In a small satellite, a spool of coiled steel booms runs out once, at about 18 rad/s, on a fixed axle. Two axles are needed a year.

Heights count from the base plate's upper face.
- Base plate: 16 mm bore on the axis, free for 1.5 mm down; four countersunk M2.5 × 6 screws come up on a 25 mm circle and end at 2.5.
- Upper plate: 16 mm bore from 44.2 upward. Another spigot fills it from 46.2.
- The spool runs on two PTFE bushings of 16.2 mm bore, at 3.1 to 13.1 and 33.8 to 43.8. Two rubbing seals for a 16 mm shaft lie between them.
- The lower bushing's 24 mm flange needs a thrust face at 3.0. The spool leaves a recess 34 mm across round it.
- Four 0.8 mm leads come down the axis from a tube of 13 mm bore. They leave through two sleeves, 3 mm across and centred 3.7 either side of the axis, which stand up inside the axle to 2.5.
- Launch puts 490 N sideways on the spool. Range -40 to 70 °C, vacuum.

Seals and dry bushings need a smooth, round, hard-wearing journal, so I turn the axle from stainless 303 bar and passivate it.

The journal is 15.95 mm: 0.25 under the bushings, so that PTFE can't seize on it when cold, and 0.05 under the plate bores. It ends at 45.8, which puts 1.6 mm into the upper plate and stays 0.4 short of the other spigot. Held at both ends, it sees at most 490 × 45 / 4 = 5.5 N m. With a 10.5 mm bore the section modulus is 323 mm³, so the stress is 17 MPa. Strength doesn't limit the bore; the two lead sleeves set it. They measure 2 × 3.7 + 3 = 10.4 mm across, so they clear it by 0.05 a side, and it mustn't be made smaller. Above them the four leads have ample room.

A flange 32 mm across and 3 thick is both foot and thrust face. It's tapped right through, and the screws end 0.5 below its face. A 1.5 mm spigot centres it. Chamfers of 0.3 mm lead both ends in.

The part in OpenSCAD (millimetres):

```openscad
// Boom axle.

$fn = 96;

SLIP = 0.05;  // a spigot is turned this much under its bore
BREAK = 0.3;  // lead-in chamfer
END_T = 7;
AXLE_D = 16;
AXLE_JOURNAL = AXLE_D - SLIP;
WIRE_WAY = 10.5;
AXLE_SPIGOT = 1.5;
AXLE_FLANGE = [32, 3];
AXLE_PCD = 25;
AXLE_TOP = 52.8;
eps = 0.01;

module on_circle(pcd, start = 0, count = 4) {
    for (k = [0 : count - 1])
        rotate([0, 0, start + 360 * k / count])
            translate([pcd / 2, 0, 0])
                children();
}

// A through hole, from the top face at z = 0 down.
module plain_hole(d, depth) {
    translate([0, 0, -depth - eps])
        cylinder(d = d, h = depth + 2 * eps);
}

// A turned body from its half section, given as [diameter, z].
module revolved(outline) {
    rotate_extrude()
        polygon([for (p = outline) [p[0] / 2, p[1]]]);
}

spigot = AXLE_D - SLIP;
journal = AXLE_JOURNAL;
top = AXLE_TOP - END_T;
flange = AXLE_FLANGE[0];
flange_t = AXLE_FLANGE[1];

difference() {
    revolved([
        [WIRE_WAY, -AXLE_SPIGOT],
        [spigot - 2 * BREAK, -AXLE_SPIGOT],
        [spigot, BREAK - AXLE_SPIGOT],
        [spigot, 0],
        [flange, 0],
        [flange, flange_t],
        [journal, flange_t],
        [journal, top - BREAK],
        [journal - 2 * BREAK, top],
        [WIRE_WAY, top]
    ]);
    translate([0, 0, flange_t])
        on_circle(AXLE_PCD)
            plain_hole(2.5, flange_t);  // M2.5
}
```
